This part ends a drone's folding arm at the body; 32,000 a year. Datum: arm axis at the stop face, z outward along the arm, x toward the hinge pin, y along the pin.

- Fork: stop face at z = 0, cheeks 38.2 mm apart. An 8 mm pin at x = 24, z = 0 runs in two flanged plastic bushes, 10 mm outside, with 1 mm flanges.
- Arm: carbon tube, 32 mm outside, with a 4.2 mm cross hole along y at z = 42.
- Latch lever: turns on a 4 mm pin at x = -27.3, z = 14.1. Its 8 mm spring bears on the knuckle at z = 42.
- Lock magnet, 4 × 2 mm, flush in the stop face at x = -18.5.
- Power wires pass through and must bend freely when the arm folds by 126°.
- Load: 135 N upward, at z = 475 on the rear arms and z = 455 on the front ones. The front pins lean 20° from upright, so there 21 N m pulls on the latch.
- Rain, dust, spray.

Lugs, tube socket and latch mount all meet here, in a shape that would waste much metal if milled from solid. It is die-cast in A380, and only the fits are machined.

The socket is bored to 32.2 mm, which leaves 0.1 mm of glue all round, over a length of 49 mm. At its mouth the arm brings 135 N × 413 mm = 56 N m. The outside tapers by 1° for the die, from 39.4 mm, and still leaves a wall of 2.5 mm at the mouth. Flats 39 mm apart seat the cross bolt.

The lugs are spot-faced to 36 mm. With two 1 mm bush flanges that makes 38 mm, so the joint turns in the 38.2 mm fork with little play. The latch pin lies 51 mm to the side of the hinge pin, so 21 N m loads it with about 0.4 kN; a lug about 8 mm wide carries it. A throat 30 mm wide at the face, with its corner cut away toward the pin, gives the wires room when folded.

CAD program (build123d, mm):

```python
"""Knuckle."""

import math
from build123d import *

TUBE_D = 32
GLUE_GAP = 0.2
PIN_OFFSET = 24
LUG_R = 9
BUSH_D = 10
FORK_WIDTH = 50
KNUCKLE_LENGTH, KNUCKLE_FLOOR, KNUCKLE_BOLT, KNUCKLE_WIDTH = 62, 13, 42, 36
SOCKET_FLATS = 39  # over the seats of the cross bolts
LATCH_FACE, LATCH_PIVOT, HINGE_DRAFT = 23, 14, 1
LATCH_PIN_HOLE = 3.97
LEVER_PIVOT = 4.5
SPRING_X = -28
SPRING_SEAT = 1
SPRING_D = 8
MAGNET_X = -18.5
SIDES = (-1, 1)
CUT = Mode.SUBTRACT


def sin(degrees):
    return math.sin(math.radians(degrees))


def cos(degrees):
    return math.cos(math.radians(degrees))


def tan(degrees):
    return math.tan(math.radians(degrees))


LATCH_PLANE = Plane(Pos(-LATCH_FACE, 0, 0) * Rot(0, HINGE_DRAFT, 0) * Plane((0, 0, LATCH_PIVOT), x_dir=(0, 0, -1), z_dir=(-1, 0, 0)).location)
ALONG_Y = Plane((0, 0, 0), x_dir=(0, 0, 1), z_dir=(0, 1, 0))  # its points are (z, x)


def rectangle(length, width, x=0, y=0):
    return [(x + a * length / 2, y + b * width / 2) for a, b in ((1, -1), (1, 1), (-1, 1), (-1, -1))]


def mirrored(half):
    """An outline, or a set of spots, from its left half."""
    return [*half, *[(p[0], -p[1], *p[2:]) for p in reversed(half)]]


def outline(corners, radius, z=0, inset=0):
    """A closed anticlockwise wire with round corners; a corner's third number is a radius of its own."""
    spots, runs = [Vector(c[0], c[1], z) for c in corners], []
    for k, spot in enumerate(spots):
        come, go = (spot - spots[k - 1]).normalized(), (spots[(k + 1) % len(spots)] - spot).normalized()
        turn = math.atan2(come.cross(go).Z, come.dot(go))
        inward = Vector(0, 0, 1).cross(come + go).normalized()
        spot += inward * (inset / math.cos(turn / 2))
        r = corners[k][2] if len(corners[k]) > 2 else radius
        r = r and max(r - inset * math.copysign(1, turn), 0.4)
        lead, bulge = r * math.tan(abs(turn) / 2), math.copysign(r / math.cos(turn / 2) - r, turn)
        runs.append([spot - come * lead, spot + inward * bulge, spot + go * lead] if r else [spot])
    edges = []
    for k, run in enumerate(runs):
        edges += [Edge.make_line(runs[k - 1][-1], run[0]), *([Edge.make_three_point_arc(*run)] if len(run) > 1 else [])]
    return Wire(edges)


def prism(corners, radius, z0, z1, draft=0, inset=0, edge=0, plane=Plane.XY, mode=Mode.ADD):
    """An outline drawn at z0 and extruded to z1, narrowing by the draft, with its far edge rounded."""
    solid = Solid.make_loft([outline(corners, radius, z0, inset), outline(corners, radius, z1, inset + abs(z1 - z0) * tan(draft))], ruled=True)
    if edge:
        solid = solid.fillet(edge, solid.edges().filter_by_position(Axis.Z, z1 - 0.001, z1 + 0.001))
    return add(plane * solid, mode=mode)


def terraces(corners, radius, levels, blend=0, mode=Mode.ADD):
    """An outline taken through levels of (z, inset), with the creases between them blended."""
    solid = Solid.make_loft([outline(corners, radius, z, inset) for z, inset in levels], ruled=True)
    if blend:
        solid = solid.fillet(blend, [e for z, _ in levels[1:] for e in solid.edges().filter_by_position(Axis.Z, z - 0.001, z + 0.001)])
    return add(solid, mode=mode)


def pegs(spots, diameter, z0, z1, draft=0, plane=Plane.XY, mode=Mode.ADD):
    """Round bosses that have their diameter at z0 and narrow toward z1."""
    height, solids = abs(z1 - z0), []
    for x, y in spots:
        foot = Plane((x, y, z0), x_dir=(cos(37), sin(37), 0), z_dir=(0, 0, z1 - z0))
        solids.append(plane * (Solid.make_cone(diameter / 2, diameter / 2 - height * tan(draft), height, foot) if draft else Solid.make_cylinder(diameter / 2, height, foot)))
    return add(solids, mode=mode)


def holes(spots, diameter, z0, z1, draft=0, plane=Plane.XY):
    return pegs(spots, diameter, z0, z1, draft, plane, CUT)


def turned(*profile, plane=Plane.XY, mode=Mode.ADD):
    """A profile of (radius, z) revolved about the plane's normal."""
    section = plane * Face(Wire.make_polygon([(r * cos(37), r * sin(37), z) for r, z in profile]))
    return revolve(section, Axis(plane.origin, plane.z_dir), mode=mode)


MIDDLE = [(0, 0)]
PIN_SPOT = [(0, PIN_OFFSET)]
LATCH_PIN_SPOT = [(p.Z, p.X) for p in [LATCH_PLANE.from_local_coords((0, 0, LEVER_PIVOT))]]
SPRING_SPOT = LATCH_PLANE.from_local_coords((SPRING_X, 0, -SPRING_SEAT - 0.05))
LUG_SPOTFACE, BOLT_SPOTFACE = 20, 10


def knuckle_throat(mode):
    turned((0, 0), (15, 0), (14.6, KNUCKLE_FLOOR - 3), (14, KNUCKLE_FLOOR), (0, KNUCKLE_FLOOR), mode=mode)
    prism(rectangle(20, 20, 18), 0, 0, KNUCKLE_FLOOR - 4, 3, mode=mode)  # the wires cut the corner here when folded


cast = False

with BuildPart() as lugs:
    prism([(-LUG_R, 5, 0), (34, 5, 0), (34, 11, 0), (3, PIN_OFFSET + LUG_R - 0.2, 6), (-LUG_R, PIN_OFFSET + LUG_R + 0.5, 0)], 0, -20, 20, plane=ALONG_Y)
    split(bisect_by=Plane.XY)
    pegs(PIN_SPOT, 2 * LUG_R, -20, 20, plane=ALONG_Y)
    with BuildPart(mode=Mode.PRIVATE) as cheeks:
        for side in SIDES:
            terraces(rectangle(60, 7.4, 20, side * (KNUCKLE_WIDTH / 2 - 3.2)), 0, [(-10, 0.3), (0, 0), (36, 1)])
    add(cheeks.part, mode=Mode.INTERSECT)
with BuildPart() as knuckle:
    pegs(MIDDLE, 39.4, 0, KNUCKLE_LENGTH, HINGE_DRAFT)
    prism(mirrored([(14, FORK_WIDTH / 2, 3), (-LATCH_FACE, FORK_WIDTH / 2)]), 12, 0, 4.5, HINGE_DRAFT)
    prism(mirrored([(-14, 7.5), (-LATCH_FACE, 7.5)]), 1.5, 0, 50, HINGE_DRAFT)  # the latch's pad and pivot lug
    prism(mirrored([(-20, 4.4), (-LATCH_FACE - 9, 4.4)]), 1.5, 0, LATCH_PIVOT + 5, HINGE_DRAFT)
    prism(rectangle(11, SOCKET_FLATS + 2.6), 2, 0, KNUCKLE_BOLT + 8, HINGE_DRAFT)
    add(lugs.part)
    holes(MIDDLE, TUBE_D - 0.3, KNUCKLE_LENGTH, KNUCKLE_FLOOR, HINGE_DRAFT)
    knuckle_throat(CUT)
    holes([(MAGNET_X, 0)], 4.25, 0, 2, 2)
    holes([(MAGNET_X, 0)], 3.5, 2, 11, 2)  # cores out the lug's root
    if not cast:
        holes(MIDDLE, TUBE_D + GLUE_GAP, KNUCKLE_FLOOR, KNUCKLE_LENGTH)
        for side in SIDES:
            holes(PIN_SPOT, LUG_SPOTFACE, side * KNUCKLE_WIDTH / 2, side * 30, plane=ALONG_Y)
            holes([(KNUCKLE_BOLT, 0)], BOLT_SPOTFACE, side * SOCKET_FLATS / 2, side * 30, plane=ALONG_Y)
        holes(PIN_SPOT, BUSH_D, -30, 30, plane=ALONG_Y)
        holes([(KNUCKLE_BOLT, 0)], 4.2, -30, 30, plane=ALONG_Y)
        holes(LATCH_PIN_SPOT, LATCH_PIN_HOLE, -6, 6, plane=ALONG_Y)
        holes([(0, SPRING_SPOT.Z)], SPRING_D + 0.5, SPRING_SPOT.X, -30, plane=Plane.YZ)

result = knuckle.part
```
